One half of a compass's lid hinge is wanted, the half that screws to the lid. Taking the hinge pin's axis as datum, with the lid shut, the pin is 2.2 mm across and riveted at both ends in the case's half; the lid's flat side is 2.3 mm inward and runs from 1.0 to 9.5 mm above the axis, with two M2 tapped holes 6.6 mm up and 5.75 mm either side of centre, for countersunk screws with 3.8 mm heads. The case's half is 19 mm wide and has two knuckles of 2 mm radius with 7.0 mm between them, and its outer face lies in the plane of the axis. The lid must open to 180 degrees, stop there leaf on leaf against 1,550 N mm, and stay at any angle by friction; outdoor use, 1,500 a year.

To stop at 180 degrees, the leaf's outer face must also lie in the plane of the axis, so that the two faces close on each other. The plate fills the 2.3 mm to the lid and ends level with its top, 9.5 mm from the axis.

It is milled from C360 flat bar, 19 mm wide. One knuckle of 2 mm radius stands in the middle, 7.04 mm wide. The 0.04 mm over the gap springs the other half's knuckles apart, so that there is no slack. The pin's ends are then peened until the greased knuckles drag with 300 N mm; a further tap takes up wear. Its eye is 2.23 mm, free on the pin. The plate is cut back 3 mm from the axis on both sides, with 1 mm corners left by the cutter, so the other knuckles can turn.

At the stop the pin pulls with 1,550/9.5 = 163 N. The weakest section is through the 4.4 mm countersinks: 163 x 6.6/9 = 120 MPa, with their full width counted as gone. The heads sink level with the face, so the leaves can meet.

CAD program (FreeCAD, mm):

```python
"""Lid leaf. The pin's axis is X. The leaf is drawn upside down: its plate hangs below the axis, and +Y points to the lid."""

import math

import FreeCAD as App
import Part
from FreeCAD import Vector

RIM_Z = 24
LID_H = 8.5
HINGE_W = 19
KNUCKLE_R = 2
KNUCKLE_W = 7
KNUCKLE_ROOM = 3
RELIEF = 1.2
LEAF_T = 2.3
SCREW_X = 5.75
LID_SCREW_L = 6.6
LID_GAP = 0.2
CORNER_R = 1
PIN_D = 2.2
PIN_PLAY = 0.03  # by which the eyes are wider than a pin
KNUCKLE_GRIP = 0.04
LID_PIN_Z = RIM_Z - 0.8
LID_RISE = RIM_Z + LID_GAP - LID_PIN_Z
LID_LEAF_L = LID_RISE + LID_H
CASE_SCREW = dict(d=2, length=6, head=3.8, clear=2.2, sink=4.4)  # ISO 2009 M2
LID_SCREW = dict(CASE_SCREW, length=5)

MIDDLE_W = KNUCKLE_W + KNUCKLE_GRIP
LID_GAPS = [(-HINGE_W / 2 - 1.5, -MIDDLE_W / 2), (MIDDLE_W / 2, HINGE_W / 2 + 1.5)]
length = LID_LEAF_L
screw_l = LID_SCREW_L
screw = LID_SCREW
gaps = LID_GAPS

diagonal = KNUCKLE_R * math.sqrt(0.5)
left = -HINGE_W / 2
outline = Part.makePolygon([
    Vector(left, 0, -KNUCKLE_R),
    Vector(left, 0, -length),
    Vector(left, LEAF_T, -length),
    Vector(left, LEAF_T, -RELIEF),
    Vector(left, KNUCKLE_R, -RELIEF),
    Vector(left, KNUCKLE_R, 0),
])
knuckle = Part.Arc(
    Vector(left, KNUCKLE_R, 0),
    Vector(left, -diagonal, diagonal),
    Vector(left, 0, -KNUCKLE_R),
).toShape()
leaf = Part.Face(Part.Wire(outline.Edges + [knuckle])).extrude(Vector(HINGE_W, 0, 0))
leaf = leaf.cut(
    Part.makeCylinder((PIN_D + PIN_PLAY) / 2, HINGE_W + 2, Vector(left - 1, 0, 0), Vector(1, 0, 0))
)

for x0, x1 in gaps:
    gap = Part.makeBox(
        x1 - x0, 2 * LEAF_T, 4 * KNUCKLE_ROOM, Vector(x0, -LEAF_T, -KNUCKLE_ROOM)
    )
    corners = [e for e in gap.Edges if abs(e.tangentAt(e.FirstParameter).y) > 0.9]
    leaf = leaf.cut(gap.makeFillet(CORNER_R, corners))

for x in (-SCREW_X, SCREW_X):
    pos = Vector(x, 0, -screw_l)
    hole = Part.makeCylinder(screw["clear"] / 2, 2 * LEAF_T, pos, Vector(0, 1, 0))
    sink = Part.makeCone(screw["sink"] / 2, 0, screw["sink"] / 2, pos, Vector(0, 1, 0))
    leaf = leaf.cut(hole.fuse(sink))

result = leaf
Part.show(result)
```
